Three planetary stages of a wheel drive run in one internal gear, which is also the gearhead's outer wall. Stations start at its front face.

- Planets: 18 teeth, module 0.7, 20°, shift −0.3, on a 10.5 mm radius round 12-tooth suns. Rows at 18.5–32.5, 37.4–43.4 and 48.3–54.3. Up to 350 N per tooth in the first row named.
- Loose thrust rings, 32.4 outside, need centring.
- Front flange: 35.49 spigot, 9.5 long. Behind it a bearing spacer, 35.4 outside, ends at 11.8 and needs a stop with 0.1 play.
- Rear adapter: meets the gear at 59, with a 35.46 spigot 3.5 long, then a 31 mm nose 0.5 long.
- Each spigot carries an O-ring, 34 x 1, centred 1.65 from its joint face, which seals against the gear.
- Four M4 screws pass lengthwise on a 42 mm circle; a 3 mm dowel clocks each end on that circle, 22.5° from a screw.
- Room: 60 mm diameter. Greased inside.
- 1,500 a year.

Twelve sun teeth and two planets of 18 across make 48 ring teeth. At 350 N the contact stress against the planets is about 530 MPa, which tempered 42CrMo4 stands. So the tube is heat-treated first and cut afterwards, and no hardening distorts the teeth.

One broach cuts all three rows. It can run straight through because the 35.5 mm recesses at both ends are wider than the 34.9 mm tooth roots. The front recess is 11.9 deep, so the ends of the teeth stop the spacer with 0.1 of play. The tooth tips stand at 32.6 and centre the thrust rings.

The outside is 52 mm, which leaves 2.85 mm outside the 4.3 mm screw holes. Inside them the wall is thinnest, 1.1 mm at the recesses and 0.75 mm at the mouths of their lead-ins. Along the teeth, a tooth stands beside each hole to thicken it. The dowel holes are 3.1, so that the spigots centre and the dowels only clock. At the front the spigot has 0.01 of play. In a 3.03 hole the dowel would have 0.03, and the spigot would do the centring only while the dowel and its hole stood equally far from the axis within 0.01; beyond 0.02 the parts wouldn't go together. At the rear the spigot has 0.04, so a dowel with 0.03 could take hold first. The dowels' 0.1 of play allows the spigots 0.045 at the front and 0.03 at the rear for that difference.

The part in FreeCAD (millimetres):

```python
"""Ring gear. Its front face is at z = 0; names that end in _AT count from the flange's mounting face, 34 further forward."""

import math
import FreeCAD as App
import Part
from FreeCAD import Vector

BODY_D = 52
EDGE = 0.3  # broken edges
SHALLOW_LEAD, SHALLOW_LEAD_L = 0.35, 1  # lead-in of 20 degrees, for the O-rings on the spigots
DRILL_POINT = 140  # carbide drills
REAMING, REAMER_ROOM = 0.2, 0.6  # a reamed hole is drilled this much smaller and deeper
FLANGE_L = 34
BOLT_CIRCLE = 42
TIE_HOLE_D = 4.3
SPIGOT_D = 35.5  # centres flange and adapter in the ring gear
DOWEL_D = 3
DOWEL_HOLE_L = 5
DOWEL_ANGLE = 22.5
DOWEL_SLIP = 0.1  # in the ring gear, more than the spigots have, so that they centre it and the dowels only clock
BALL_W = 7
BALL_AT = 36.8
SHOULDER_AT = BALL_AT + BALL_W
SHOULDER_L = 0.5
SPACER_L = 2
BALL_PLAY = 0.1  # so that the joint faces always close
MODULE = 0.7
PRESSURE_ANGLE = 20
RING_TEETH = 48
SHIFT = 0.3  # plus on the suns, minus on planets and ring
CUT_BACKLASH = 0.03
FACE = {1: 6, 2: 6, 3: 14}
CARRIER_T = {1: 4, 2: 4, 3: 8}
END_PLAY = 0.2  # on each side of a planet
THRUST_T = 0.5
RING_BORE = 32.6  # tips shortened to clear the planets' roots
STAGE_L = {stage: CARRIER_T[stage] + FACE[stage] + 2 * END_PLAY + THRUST_T for stage in FACE}
CARRIER_AT = {3: SHOULDER_AT + SHOULDER_L}
CARRIER_AT[2] = CARRIER_AT[3] + STAGE_L[3]
CARRIER_AT[1] = CARRIER_AT[2] + STAGE_L[2]
ADAPTER_AT = CARRIER_AT[1] + STAGE_L[1]
ADAPTER_NOSE_L = 0.5
ADAPTER_SPIGOT_L = 3.5
RING_END_AT = ADAPTER_AT + ADAPTER_NOSE_L + ADAPTER_SPIGOT_L
RING_L = RING_END_AT - FLANGE_L
RING_FRONT_RECESS, RING_REAR_RECESS = SHOULDER_AT + SPACER_L + BALL_PLAY - FLANGE_L, ADAPTER_SPIGOT_L + END_PLAY


def polar(radius, angle, z=0):
    return Vector(radius * math.cos(math.radians(angle)), radius * math.sin(math.radians(angle)), z)


def bore(d, start, end):
    return Part.makeCylinder(d / 2, end - start, Vector(0, 0, start))


def funnel(mouth_d, d, mouth, end):
    """A bore's lead-in, from its mouth to where it reaches the diameter d."""
    way = Vector(0, 0, 1 if end > mouth else -1)
    return Part.makeCone(mouth_d / 2, d / 2, abs(end - mouth), Vector(0, 0, mouth), way)


def point_length(d):
    return d / 2 / math.tan(math.radians(DRILL_POINT / 2))


def blind_hole(d, depth, sink_d, core_d, core_depth):
    """The room of a countersunk blind hole along +z; a reamed one goes on at its drill's size."""
    sink = (sink_d - d) / 2
    return Part.makeCone(sink_d / 2, d / 2, sink).multiFuse([
        Part.makeCylinder(d / 2, depth - sink, Vector(0, 0, sink)),
        Part.makeCylinder(core_d / 2, core_depth - depth, Vector(0, 0, depth)),
        Part.makeCone(core_d / 2, 0, point_length(core_d), Vector(0, 0, core_depth)),
    ])


def dowel_hole(z, way, d):
    """The clocking dowel's hole, from the face at z into the piece (way +1 or -1)."""
    hole = blind_hole(d, DOWEL_HOLE_L, DOWEL_D + 2 * EDGE, d - REAMING, DOWEL_HOLE_L + REAMER_ROOM)
    turn = App.Rotation(Vector(1, 0, 0), 0 if way > 0 else 180)
    hole.Placement = App.Placement(polar(BOLT_CIRCLE / 2, DOWEL_ANGLE, z), turn)
    return hole


def half_tooth(teeth, shift, backlash, radius):
    """Half the angle that an involute tooth takes at a radius, in degrees; below the base circle the flank is radial."""
    alpha, pitch_r = math.radians(PRESSURE_ANGLE), MODULE * teeth / 2
    thickness = MODULE * (math.pi / 2 + 2 * shift * math.tan(alpha)) - backlash
    roll = math.acos(min(pitch_r * math.cos(alpha) / radius, 1))
    return math.degrees(thickness / (2 * pitch_r) + math.tan(alpha) - alpha - math.tan(roll) + roll)


def gear_outline(teeth, shift, backlash, tip, root, first=0):
    """An involute spur gear with a tooth at the angle first."""
    outer, inner = tip / 2, root / 2
    flank = [(r, half_tooth(teeth, shift, backlash, r)) for r in (inner, (inner + outer) / 2, outer)]
    step, gap = 360 / teeth, flank[0][1]
    edges = []
    for middle in (first + k * step for k in range(teeth)):
        arcs = [
            [polar(r, middle - half) for r, half in flank],
            [polar(outer, middle + side * flank[-1][1]) for side in (-1, 0, 1)],
            [polar(r, middle + half) for r, half in reversed(flank)],
            [polar(inner, middle + a) for a in (gap, step / 2, step - gap)],
        ]
        edges += [Part.Arc(*points).toShape() for points in arcs]
    return Part.Face(Part.Wire(edges))


def ring_teeth_outline():
    """The room inside the ring's teeth; a tooth of the ring stands beside each tie hole."""
    root = MODULE * (RING_TEETH + 2.5 - 2 * SHIFT)
    return gear_outline(RING_TEETH, -SHIFT, -CUT_BACKLASH, tip=root, root=RING_BORE, first=180 / RING_TEETH)


ring = Part.makeCylinder(BODY_D / 2, RING_L)
ring = ring.makeChamfer(EDGE, [e for e in ring.Edges if isinstance(e.Curve, Part.Circle)])

cuts = [
    bore(SPIGOT_D, 0, RING_FRONT_RECESS),
    bore(SPIGOT_D, RING_L - RING_REAR_RECESS, RING_L),
    funnel(SPIGOT_D + 2 * SHALLOW_LEAD, SPIGOT_D, 0, SHALLOW_LEAD_L),
    funnel(SPIGOT_D + 2 * SHALLOW_LEAD, SPIGOT_D, RING_L, RING_L - SHALLOW_LEAD_L),
    funnel(RING_BORE + 2 * EDGE, RING_BORE - 2 * EDGE, RING_L - RING_REAR_RECESS, RING_L - RING_REAR_RECESS - 2 * EDGE),
    ring_teeth_outline().extrude(Vector(0, 0, RING_L)),
]
cuts += [Part.makeCylinder(TIE_HOLE_D / 2, RING_L, polar(BOLT_CIRCLE / 2, angle)) for angle in (0, 90, 180, 270)]
cuts += [
    dowel_hole(0, 1, DOWEL_D + DOWEL_SLIP),
    dowel_hole(RING_L, -1, DOWEL_D + DOWEL_SLIP),
]
for room in cuts:
    ring = ring.cut(room)

result = ring.removeSplitter()
Part.show(result)
```
